Pull-out tub for a robot vacuum's dust and mop water. Origin on the floor under the robot's centre, y rearward, mm. 30,000 a year.

- Hold 180 ml of dust and 300 ml of water, levels visible.
- Bay: x ±129, y from 71, radius 162. A lid closes it at z 70; a drive plate is screwed under z 17.2 at (±58, 132) and (±120, 82).
- Front: dirt arrives from a duct 50 × 20 at z 29; air leaves to a hood, x 0 to 49, z 59 to 72.
- Filter 81 × 69 × 8, underside z 53.5. A cover above it shuts the dust chamber; its catch, 12.2 wide, hooks 0.6 deep into the front wall at x -22, under z 62.
- A silicone flap hangs on each port by two barbed 3 mm studs, at x ±10 and 12.2 above the port's middle.
- Two mop motors reach up to z 38.2 at x ±47 to ±111, y 76 to 102. Water valves, 6 mm spigots: (±82, 120).
- Rear: a station nozzle, 58 × 32 about z 34.5, enters to y 150, up to 7 aside, sometimes high against a sunken tail. It sucks with 14 kPa.
- Above it a sprung latch slides 3 down at x 0.

The filter's size puts the dust in the middle: a chamber 84 × 72 mm and 34 mm high below the filter holds about 200 ml. Water goes to both sides, about 390 ml in all after the domes over the mop motors. Translucent ABS shows the levels and can be welded to a lid.

All chambers open upward and the motor domes downward, so the mould needs only a slide for each port, front and rear. Both ports are 34 × 16 mm. A gap in the front wall above z 62 lets the clean air out, and six small ribs carry the filter.

The wall between dust and water is 1.8 mm thick. Taken as a strip 51 mm high, 14 kPa bends it to 0.75 × 0.014 × 51² / 1.8² = 8 MPa, which ABS stands easily.

At the rear a funnel with 45° sides narrows to 60 mm and brings the nozzle to within 1 mm. The sides spread from y 150, where the nozzle stops, so that the mouth in the round back is 72.4 mm wide and catches the 58 mm nozzle up to 7.2 aside. Spreading from y 151, they would leave a mouth of 70.8 mm, which catches it only up to 6.4 aside, 0.6 short of the 7 asked. A 3 mm ramp on its roof rides up on the nozzle when the tail has sunk. The latch has a dry well above it.

The model, in FreeCAD:

```python
"""Container tub."""

import math

import FreeCAD as App
import Part
from FreeCAD import Vector

DRAFT = 0.6
SMALL_PILOT = 1.75
SMALL_BOSS = 5.0
BIN_FRONT, BIN_HALF, BIN_R = 71, 128.5, 161
TUB_LOW = 17.2
TUB_TOP = 70
DUST_HALF, DUST_BACK, FILTER_Z = 42, 145, 53.5
COVER_CATCH_X = -22
COVER_CATCH_Z = 62
PORT_W, PORT_H, INLET_Z, PORT_Z = 34, 16, 29, 33
THROAT_HALF, THROAT_Y = 30, 150  # a funnel of 45 degrees takes the station's nozzle from 7 aside to 1
ROOF_RAMP = 3  # the funnel's roof rides up on the nozzle when a full tank has let the tail sink
STUD_X = 10
MOP_Y = 89
VALVE_AT = (82, 120)
BIN_SCREWS = [(58, 132), (120, 82)]
LATCH_FLOOR = 54

X, Y, Z = Vector(1, 0, 0), Vector(0, 1, 0), Vector(0, 0, 1)


def tan(degrees):
    return math.tan(math.radians(degrees))


def both(*points):
    """Each point and its mirror image on the other side."""
    return [(s * p[0], *p[1:]) for p in points for s in (1, -1)]


def mirrored(shape):
    """The shape and its mirror image on the other side."""
    return [shape, shape.mirror(Vector(0, 0, 0), X)]


def rect(u0, u1, v0, v1, r=0):
    return [(u0, v0, r), (u1, v0, r), (u1, v1, r), (u0, v1, r)]


def poly(corners, z, inset=0):
    """A counterclockwise polygon, drawn in by the inset; a third number rounds that (convex) corner."""
    points = [Vector(c[0], c[1], z) for c in corners]
    bends = []
    for i, corner in enumerate(corners):
        p = points[i]
        a = (p - points[i - 1]).normalize()
        b = (points[(i + 1) % len(points)] - p).normalize()
        inward = Vector(-a.y - b.y, a.x + b.x, 0) * (1 / (1 + a.dot(b)))
        p = p + inward * inset
        if len(corner) > 2 and corner[2]:
            r = corner[2] - inset
            t = r * (a.x * b.y - a.y * b.x) / (1 + a.dot(b))
            middle = p + inward * (r - r / inward.Length)
            bends.append([p - a * t, middle, p + b * t])
        else:
            bends.append([p])
    edges = []
    for i, bend in enumerate(bends):
        edges.append(Part.LineSegment(bends[i - 1][-1], bend[0]).toShape())
        if len(bend) > 1:
            edges.append(Part.Arc(*bend).toShape())
    return Part.Wire(edges)


def drafted(corners, start, end, draft=DRAFT):
    """Extrusion from start to end that narrows by the draft angle."""
    inset = abs(end - start) * tan(draft)
    return Part.makeLoft([poly(corners, start), poly(corners, end, inset)], True, True)


def pegs(d, places, start, end):
    """Round pegs that narrow upwards by the draft angle."""
    height = end - start
    return [Part.makeCone(d / 2, d / 2 - height * tan(DRAFT), height, Vector(x, y, start)) for x, y in places]


def holes(d, places, low, high):
    return [Part.makeCylinder(d / 2, high - low, Vector(x, y, low)) for x, y in places]


PORT_Y = DUST_BACK + 2 - (TUB_TOP - TUB_LOW) * tan(DRAFT)  # the foot of the port's wall, which is 2 thick all the way up


def bin_outline(z, inset=0):
    half, front = BIN_HALF - inset, BIN_FRONT + inset
    r, back_r = 5 - inset, BIN_R - inset
    x, y0 = half - r, front + r
    y1 = math.sqrt((back_r - r) ** 2 - x ** 2)
    a = math.degrees(math.atan2(y1, x))
    return Part.Wire([
        Part.LineSegment(Vector(-x, front, z), Vector(x, front, z)).toShape(),
        Part.makeCircle(r, Vector(x, y0, z), Z, 270, 360),
        Part.LineSegment(Vector(half, y0, z), Vector(half, y1, z)).toShape(),
        Part.makeCircle(r, Vector(x, y1, z), Z, 0, a),
        Part.makeCircle(back_r, Vector(0, 0, z), Z, a, 180 - a),
        Part.makeCircle(r, Vector(-x, y1, z), Z, 180 - a, 180),
        Part.LineSegment(Vector(-half, y1, z), Vector(-half, y0, z)).toShape(),
        Part.makeCircle(r, Vector(-x, y0, z), Z, 180, 270),
    ])


def bin_body(inset, low):
    """The bin's outline from the top of the tub down, narrowing by the draft angle."""
    narrowed = inset + (TUB_TOP - low) * tan(DRAFT)
    return Part.makeLoft([bin_outline(TUB_TOP, inset), bin_outline(low, narrowed)], True, True)


def flap_studs(z):
    return both((STUD_X, z + PORT_H / 2 + 4.2))


def opening(z, y0, y1):
    """A port with the holes for its flap's studs."""
    port = Part.makeBox(PORT_W, y1 - y0, PORT_H, Vector(-PORT_W / 2, y0, z - PORT_H / 2))
    port = port.makeFillet(2, [e for e in port.Edges if e.BoundBox.YLength > 1])
    return [port] + [Part.makeCylinder(1.4, y1 - y0, Vector(u, y0, v), Y) for u, v in flap_studs(z)]


def tub_ports():
    """Inlet and emptying port, each with the holes for its flap's studs; above the inlet the notch for the cover's catch."""
    notch = Part.makeBox(13, 1.9, 3.6, Vector(COVER_CATCH_X - 6.5, BIN_FRONT - 1, COVER_CATCH_Z - 3.5))
    inlet = opening(INLET_Z, BIN_FRONT - 1, BIN_FRONT + 3.5)
    return inlet + [notch] + opening(PORT_Z, DUST_BACK - 1.5, PORT_Y + 1)


def funnel(back, more=0, r=2):
    half, y = THROAT_HALF + more, THROAT_Y - 0.4 * more
    side = [(half, back, r), (half, y), (half + 170 - y, 170)]
    return side + [(-x, *rest) for x, *rest in reversed(side)]


floor, roof = TUB_LOW + 2, LATCH_FLOOR - 2
tub = bin_body(0, TUB_LOW)

# dust chamber between two water chambers, and the dry well of the latch
dust = drafted(rect(-DUST_HALF, DUST_HALF, BIN_FRONT + 2, DUST_BACK, 2), TUB_TOP, floor)
water = bin_body(2, floor).common(drafted(rect(13, 170, 0, 170), TUB_TOP, floor))
water = water.cut(drafted(rect(0, DUST_HALF + 1.8, 0, DUST_BACK + 1.8), TUB_TOP, floor, -DRAFT))
tub = tub.cut([dust] + mirrored(water))

# the filter lies on these
ribs = []
for x, y in both(*[(DUST_HALF - 1.6, y) for y in (85, 110, 133)]):
    ribs.append(drafted(rect(x - 2.8, x + 2.8, y - 1.2, y + 1.2), floor, FILTER_Z, 0.5))
tub = tub.fuse(ribs).removeSplitter()
tub = tub.cut(drafted(rect(5, 40, BIN_FRONT - 1, BIN_FRONT + 3), TUB_TOP, FILTER_Z + 8.5, 2))  # outlet to the blower

# domes over the mop motors, open from below
x0, x1, y0, y1 = DUST_HALF + 1.5, 115, BIN_FRONT + 1.5, MOP_Y + 16.6
dome = drafted([(x0, y0), (x1, y0), (x1, y1, 6), (x0, y1)], floor, 41)
tub = tub.fuse(mirrored(dome)).removeSplitter()
tub = tub.cut(mirrored(drafted(rect(45, 113, MOP_Y - 14.8, MOP_Y + 14.6, 3), TUB_LOW, 39)))

# recess for the station's nozzle, with the latch's well above it
block = drafted(funnel(DUST_BACK + 0.5, 2, 0), floor, LATCH_FLOOR)
tub = tub.fuse(block.common(bin_body(1, TUB_LOW))).removeSplitter()
tub = tub.cut(drafted(funnel(PORT_Y), TUB_LOW, roof))
ramp = Part.Face(Part.makePolygon([
    Vector(-DUST_HALF, BIN_R - ROOF_RAMP, roof),
    Vector(-DUST_HALF, BIN_R, roof),
    Vector(-DUST_HALF, BIN_R, roof + ROOF_RAMP),
    Vector(-DUST_HALF, BIN_R - ROOF_RAMP, roof),
])).extrude(Vector(2 * DUST_HALF, 0, 0))
tub = tub.cut(ramp)
tub = tub.cut(drafted(rect(-11, 11, DUST_BACK + 1.8, 158.4), TUB_TOP, LATCH_FLOOR))
tub = tub.cut(drafted(rect(-9.3, 9.3, 157, 165), TUB_TOP, 59))
tub = tub.fuse(pegs(3.2, [(0, 151)], LATCH_FLOOR, LATCH_FLOOR + 3))
guide = drafted(rect(-11.5, 11.5, 153.9, 155.4), LATCH_FLOOR, LATCH_FLOOR + 10.5)  # guides the slider against the thumb's push
tub = tub.fuse(guide).removeSplitter()

tub = tub.fuse(pegs(SMALL_BOSS + 0.2, both(*BIN_SCREWS), floor, TUB_LOW + 7.5)).removeSplitter()
tub = tub.cut(holes(SMALL_PILOT, both(*BIN_SCREWS), TUB_LOW, TUB_LOW + 5.7))
tub = tub.cut(holes(6.1, both(VALVE_AT), TUB_LOW, floor))
tub = tub.cut(tub_ports())

result = tub.removeSplitter()
Part.show(result)
```
